This piece closes a robot's pivot against dust and hose water, lets grease in through an M10x1 port, and keeps the bearing's outer ring from creeping out; the rollers push that ring inward, on to a sleeve, with up to 1.5 kN. The datum is the faced mouth of the eye, 77 mm across, with a 46.97 mm bore and six M5 threads on a 62 mm circle; the outer ring lies 12 mm down and its roller cage needs a free bore of 44.2 mm beside it, while a 38 mm nut on a 42 mm tab washer fills the middle between 8.5 and 0.25 mm down, and the pin's end stands 0.75 mm above the mouth. There are five such eyes in each robot, 1,500 a year.

The cap is a round lid with a spigot, turned from 6061 bar, which doesn't rust and is strong enough, since the rollers push the outer ring away from it.

The spigot is 12 mm long, to reach the outer ring, and 46.91 mm thick. Inside it is bored 44.2 mm for the cage, but only up to 5 mm below the mouth. There it steps in to 42 mm, because the O-ring groove above has a root of 44.5 mm: the wide bore would leave 0.15 mm under it, the step leaves 1.25 mm. The 1.5 mm cord is squeezed by about 18%.

The recess ends 5 mm above the mouth, 4 mm clear of the pin. The flange is 76 mm across and 8 mm thick, with the screw heads sunk by 5 mm. An 18 mm boss, 4 mm high, gives the grease port more thread. Two M5 jacking holes between the screws push the tight lid off.

The part in CadQuery (millimetres):

```python
"""Small cap."""

import cadquery as cq

SEAT_FIT = 0.03
SLIP = 0.06
TAPPED = 5
CLEAR = 5.5
COUNTERBORE = 9.5
PLUG = 10

outer = 47
abutment = 44.2  # the bore that the cage needs in what bears on the cup's thin face
seal = 42
cap = 76
cap_thick = 8
circle = 62
screw = 5
spigot = 12
cord = 1.5
screws = 6

CAP_RECESS = 5
CAP_BOSS = (18, 4)
CAP_RELIEF = 5
GROOVE_LAND = 1.2

lead = 0.4
lead_in = 0.2
top = cap_thick + CAP_BOSS[1]
spigot_radius = (outer - SEAT_FIT - SLIP) / 2
groove = (outer - cord - 1) / 2

# A half section (radius, height) turned about Z
profile = [
    # spigot with its O-ring groove
    (spigot_radius - lead, -spigot),
    (spigot_radius, -spigot + lead),
    (spigot_radius, -GROOVE_LAND - cord - 1),
    (groove, -GROOVE_LAND - cord - 1),
    (groove, -GROOVE_LAND),
    (spigot_radius, -GROOVE_LAND),
    (spigot_radius, 0),
    # flange
    (cap / 2 - lead, 0),
    (cap / 2, lead),
    (cap / 2, cap_thick - lead),
    (cap / 2 - lead, cap_thick),
    # boss
    (CAP_BOSS[0] / 2, cap_thick),
    (CAP_BOSS[0] / 2, top - lead),
    (CAP_BOSS[0] / 2 - lead, top),
    (0, top),
    # room for a cage and a nut
    (0, CAP_RECESS),
    (seal / 2, CAP_RECESS),
    (seal / 2, -CAP_RELIEF),
    (abutment / 2, -CAP_RELIEF),
    (abutment / 2, -spigot + lead_in),
    (abutment / 2 + lead_in, -spigot),
]
body = cq.Workplane("XZ").polyline(profile).close().revolve(360, (0, 0), (0, 1))

flange_top = cq.Workplane("XY", origin=(0, 0, cap_thick))
boss_top = cq.Workplane("XY", origin=(0, 0, top))

result = (
    body
    # screws
    .copyWorkplane(flange_top)
    .polarArray(circle / 2, 0, 360, screws)
    .cboreHole(CLEAR, COUNTERBORE, screw)
    # jacking holes
    .copyWorkplane(flange_top)
    .polarArray(circle / 2, 1.5 * 360 / screws, 360, 2)
    .hole(TAPPED)
    # grease port
    .copyWorkplane(boss_top)
    .hole(PLUG)
)
```
